Six thin rods carry the platform of a light robot, with a ball joint at each end. Design the end piece that holds the ball and fixes it to the rod. 3,600 a year.

Datum: ball's centre, x along the rod.
- Ball: PET, 21.91 mm as turned and 21.93 once its steel sleeve is pressed in; 14 mm between its flats. It goes in before the sleeve.
- Play at 20 °C: about 0.07 mm.
- Rod: aluminium tube, 12 outside, 9 inside, starting at x = 22. It must not work loose.
- Load: 170 N of pull or 80 N of push along the rod.
- Motion: swings freely about the ball's screw and tilts 33° sideways.
- The mount leaves 12 mm beside the ball on one flat. A steel spacer in one piece with the sleeve fills them: 10.8 mm thick for the 5 mm next to the ball, then a hexagon 11 mm across flats. A 12 mm washer lies on the other flat.
- No grease and no springs; 10 to 35 °C.

The ball must stay in without springs, so the race is a closed sphere. The ball enters on edge through a slot in one lip, across the rod's line, and is turned flat. The spacer on its sleeve then keeps it from turning back. The lips' mouth is 21.2 mm, 0.7 mm less than the ball.

At this number the eye is moulded. A moulded race wouldn't hold 0.07 mm of play, so it is bored to 22.00 mm afterwards. The acetal is unfilled, because boring would lay glass fibres open against the ball. Acetal grows more than PET, so heat loosens the joint and can't seize it.

The ring is 34 mm across and 12 mm wide. Curved slits in both cheeks and pockets in the neck keep the walls thin, so they cool evenly. The 8.8 mm shank reaches 24 mm into the tube and has two grooves for crimping. A core hollows it out. The loading slot leaves one half of the race's width only 16 of its 22 mm, so the race takes about 170 / (22 × 2.9 + 16 × 2.9) = 1.5 MPa.

The part in CadQuery (millimetres):

```python
"""Rod eye. The ball goes on edge into a bored spherical race and is turned flat; its spacer keeps it so. The rod is crimped on the shank.
The eye is unfilled acetal, so that boring lays no fibres open. It outgrows the PET ball by 0.0009 a kelvin, so heat opens the joint:
the pressed ball has 0.05 of play at 0 C, 0.07 at 20 C and 0.11 at 50 C, each within 0.033."""

import math
import cadquery as cq

DRAFT = 0.5  # on moulded walls
ROD_D = 12
ROD_WALL = 1.5
EYE_D, EYE_W, EYE_EDGE, EYE_NECK, EYE_NECK_W = 34, 12, 2.5, 22, 14
EYE_MOUTH, EYE_LEAD, EYE_CORE, LOADER_PLAY = 21.2, 23.5, 21.6, 0.3  # lips, lead-in, hole as moulded, room in the loading slot
EYE_POCKET, EYE_POCKET_R, EYE_WEB = ((7.5, 12), (13.5, 3.6), (22, 3.6)), 0.8, 2.4  # cores the neck out
EYE_SLITS, EYE_SLIT_R, EYE_SLIT_W, EYE_SLIT_ARC, EYE_SLIT_PITCH = 4, 13.6, 1.4, 52, 64  # core the ring out from both cheeks
SHANK_L, SHANK_CORE, SHANK_PLAY = 24, 4.4, 0.2
CRIMPS, CRIMP_W, CRIMP_DEEP = (8, 16), 3, 0.4
BALL_D = 22
BALL_W = 14
SEAT_R = BALL_D / 2


def lean(length, angle=DRAFT):
    return length * math.tan(math.radians(angle))


def polar(radius, angle):
    return radius * math.cos(math.radians(angle)), radius * math.sin(math.radians(angle))


def crimped(radius, start, under=0):
    """Corners of the grooves that are pressed into a rod's end, along one of its walls, or on a shank that lies under it."""
    rim = CRIMP_W / 2 - CRIMP_W / 4 * under / CRIMP_DEEP
    steps = ((-rim, under), (-CRIMP_W / 4, CRIMP_DEEP), (CRIMP_W / 4, CRIMP_DEEP), (rim, under))
    return [(radius - deep, start + at + along) for at in CRIMPS for along, deep in steps]


def shank_core():
    """Keeps the eye's neck and shank thin-walled."""
    long = EYE_NECK + SHANK_L - BALL_D / 2 - 3
    return cq.Workplane(obj=cq.Solid.makeCone(
        SHANK_CORE / 2 + lean(long), SHANK_CORE / 2, long,
        cq.Vector(EYE_NECK + SHANK_L, 0, 0), cq.Vector(-1, 0, 0)))


RACE = math.sqrt(SEAT_R**2 - (EYE_MOUTH / 2) ** 2)


def eye_opening():
    """The hole as moulded: a lead-in from each cheek to its lip, and a slight barrel between the lips."""
    half = [(EYE_CORE / 2, 1), (EYE_MOUTH / 2, RACE), (EYE_LEAD / 2, EYE_W / 2), (0, EYE_W / 2)]
    points = [*[(r, -z) for r, z in reversed(half)], *half]
    return cq.Workplane("XZ").polyline(points).close().revolve(360, (0, 0, 0), (0, 1, 0))


def loading_slot():
    """In the inner lip, across the rod's line."""
    deep = EYE_W / 2
    radius, side = (BALL_D + LOADER_PLAY) / 2, (BALL_W + LOADER_PLAY) / 2
    grow = lean(deep, 1)
    cone = cq.Solid.makeCone(radius, radius + grow, deep, cq.Vector(0, 0, 0), cq.Vector(0, 0, -1))
    return (
        cq.Workplane("XZ")
        .polyline([(-side - grow, -deep), (side + grow, -deep), (side, 0), (-side, 0)])
        .close()
        .extrude(EYE_D / 2, both=True)
        .intersect(cq.Workplane(obj=cone))
    )


def cheek_cores():
    """The pockets and slits in the lower cheek."""
    deep = (EYE_W - EYE_WEB) / 2
    cheek = cq.Workplane("XY", origin=(0, 0, -EYE_W / 2))
    profile = cq.Sketch().polygon([*EYE_POCKET, EYE_POCKET[0]]).vertices().fillet(EYE_POCKET_R)
    pocket = cheek.placeSketch(profile).extrude(deep, taper=1)
    cores = pocket.union(pocket.mirror("XZ"))

    inner, outer = EYE_SLIT_R - EYE_SLIT_W / 2, EYE_SLIT_R + EYE_SLIT_W / 2
    a, b = -EYE_SLIT_ARC / 2, EYE_SLIT_ARC / 2
    (ax, ay), (bx, by) = polar(EYE_SLIT_R, a), polar(EYE_SLIT_R, b)
    (adx, ady), (bdx, bdy) = polar(EYE_SLIT_W / 2, a - 90), polar(EYE_SLIT_W / 2, b + 90)
    slit = (
        cheek.moveTo(*polar(outer, a))
        .threePointArc((outer, 0), polar(outer, b))
        .threePointArc((bx + bdx, by + bdy), polar(inner, b))
        .threePointArc((inner, 0), polar(inner, a))
        .threePointArc((ax + adx, ay + ady), polar(outer, a))
        .close()
        .extrude(deep, taper=1)
    )
    for n in range(EYE_SLITS):
        middle = 180 + (n - (EYE_SLITS - 1) / 2) * EYE_SLIT_PITCH
        cores = cores.union(slit.rotate((0, 0, 0), (0, 0, 1), middle))
    return cores


def eye_moulding():
    tube = ROD_D / 2 - ROD_WALL
    shank = tube - SHANK_PLAY / 2
    touch = math.degrees(math.atan2(EYE_NECK_W / 2, EYE_NECK) + math.acos(EYE_D / 2 / math.hypot(EYE_NECK, EYE_NECK_W / 2)))
    eye = (
        cq.Workplane("XY")
        .moveTo(*polar(EYE_D / 2, touch))
        .threePointArc((-EYE_D / 2, 0), polar(EYE_D / 2, -touch))
        .lineTo(EYE_NECK, -EYE_NECK_W / 2)
        .lineTo(EYE_NECK, EYE_NECK_W / 2)
        .close()
        .extrude(EYE_W / 2, taper=2)
    )
    eye = eye.union(eye.mirror("XY"))
    eye = eye.faces("|Z").edges("not >X").fillet(EYE_EDGE)

    end = EYE_NECK + SHANK_L
    stem = [(0, EYE_NECK - 1), (shank, EYE_NECK - 1), *crimped(tube, EYE_NECK, under=SHANK_PLAY / 2), (shank, end - 1),
            (shank - 0.5, end), (0, end)]
    eye = eye.union(
        cq.Workplane("XY").polyline([(x, r) for r, x in stem]).close().revolve(360, (0, 0, 0), (1, 0, 0))
    )
    cores = cheek_cores()
    return (
        eye.cut(shank_core())
        .cut(eye_opening())
        .cut(loading_slot())
        .cut(cores)
        .cut(cores.mirror("XY"))
    )


result = eye_moulding().cut(cq.Workplane("XY").sphere(SEAT_R))
```
